- A robot's harness enters the elbow here, and the user plugs in the tool's cable and air.
- Datum: the box's centre on its joint face; x forward, y up; mm.
- Housing: a flat face with a 66 × 112 opening and M5 threads at x ±39, y ±65. A 0.8 gasket lies between.
- On the outer face:
  - conduit fitting, 64 square, at (−3, −34): 42 hole, M4 threads on a 48 square;
  - tool socket, 44 square, at (−15, 32): reaches 20 inside through a 30 hole, M3 threads on a 35 square;
  - M5 push-in air fittings at (23, 32), outside and inside.
- Behind the socket, cables up to 10 thick must turn into the housing.
- Loads: tugs from the conduit and from plugging by hand.
- Splashes and knocks. 400 a year.

The box needs a thick, threaded face and thin sides, which a sand casting gives in one piece. I use A356, cast open side down over a core.

It is 92 × 146 mm and 56 mm high. The socket reaches 20 mm in, which leaves 36 mm above the joint for the cables to turn. The sides are 4.5 mm thick and have 1° of draft. The roof is 7 mm, so the M4 threads have nearly two diameters of metal. Round the air port it thickens to 10 mm, for a fitting from either side.

Four corner posts carry the M5 × 60 screws from their heads to the joint, so the screws can't bend the sides. The heads are sunk below the face. Round counterbores would leave only 1 mm of wall to the long sides, and 0.5 mm at the face. A sand casting can stray by that much, so some would break through. So the corner outside each head is milled away down to the head's seat, 7.3 mm below the face.

Joint and outer face are milled flat. The box is then drilled, tapped, tumbled and painted.

The model, in CadQuery:

```python
"""Elbow box."""

import math
import cadquery as cq

COVER_STOCK = 2                        # machining stock on castings
GASKET = 0.8


def corners(w, h, x=0, y=0):
    return [(x + a * w / 2, y + b * h / 2) for a, b in ((-1, -1), (1, -1), (1, 1), (-1, 1))]


def lean(height, draft):
    return height * math.tan(math.radians(draft))


CONDUIT = 42
ELBOW_BOX = (92, 146)
ELBOW_BOX_H = 56
SCREW_SEAT = 49.5 - GASKET
BOX_FITTING_AT = (-3, -34)
SOCKET_AT = (-15, 32)
AIR_WALL, AIR_SPOT = 10, (23, 32)      # with a push-in fitting at each end

skin = (
    cq.Workplane(origin=(0, 0, -COVER_STOCK))
    .placeSketch(cq.Sketch().rect(*ELBOW_BOX).vertices().fillet(7))
    .extrude(ELBOW_BOX_H + 2 * COVER_STOCK, taper=1)
    .faces(">Z").edges().fillet(4)
)

w, h = ELBOW_BOX[0] - 9, ELBOW_BOX[1] - 9
half = [(w / 2, h / 2 - 13), (w / 2 - 11, h / 2 - 13), (w / 2 - 11, h / 2)]
half += [(-x, y) for x, y in half[::-1]]
points = half + [(-x, -y) for x, y in half]
room_outline = (
    cq.Sketch()
    .polygon(points + points[:1])
    .vertices("not(<X or >X or <Y or >Y)").fillet(5)
    .reset()
    .vertices("<X or >X or <Y or >Y").fillet(4)
    .reset()
)
air_boss = cq.Solid.makeCone(
    7, 7 + lean(AIR_WALL, 3), AIR_WALL,
    cq.Vector(*AIR_SPOT, ELBOW_BOX_H - AIR_WALL - COVER_STOCK),
)
room = (
    cq.Workplane(origin=(0, 0, -COVER_STOCK))
    .placeSketch(room_outline)
    .extrude(ELBOW_BOX_H + COVER_STOCK - 7, taper=1)
    .faces(">Z").edges().fillet(2)
    .cut(cq.Workplane(obj=air_boss))
)

# joint face and outer face
faced = cq.Workplane().box(200, 190, ELBOW_BOX_H, centered=(True, True, False))

# seat of the air fitting
air_seat = (
    cq.Workplane(origin=(*AIR_SPOT, ELBOW_BOX_H - AIR_WALL))
    .circle(15 / 2)
    .extrude(-(COVER_STOCK + 0.5))
)

# The heads' seats are open at the corners, where counterbores would leave too thin a wall
screw_seats = (
    cq.Workplane(origin=(0, 0, SCREW_SEAT))
    .pushPoints(corners(88, 140))
    .rect(20, 20)
    .extrude(8)
    .edges("|Z").fillet(5)
)

result = (
    skin.cut(room)
    .intersect(faced)
    .cut(air_seat)
    .cut(screw_seats)
    # elbow box screws
    .copyWorkplane(cq.Workplane(origin=(0, 0, SCREW_SEAT)))
    .pushPoints(corners(78, 130)).hole(5.5, SCREW_SEAT)
    .copyWorkplane(cq.Workplane(origin=(0, 0, ELBOW_BOX_H)))
    # conduit way and socket way
    .pushPoints([BOX_FITTING_AT]).hole(CONDUIT, 8)
    .pushPoints([SOCKET_AT]).hole(30, 8)
    # Threads are plain, at the major diameter
    .pushPoints(corners(48, 48, *BOX_FITTING_AT)).hole(4, 8)
    .pushPoints(corners(35, 35, *SOCKET_AT)).hole(3, 8)
    # air port
    .pushPoints([AIR_SPOT]).hole(5, AIR_WALL)
)
```
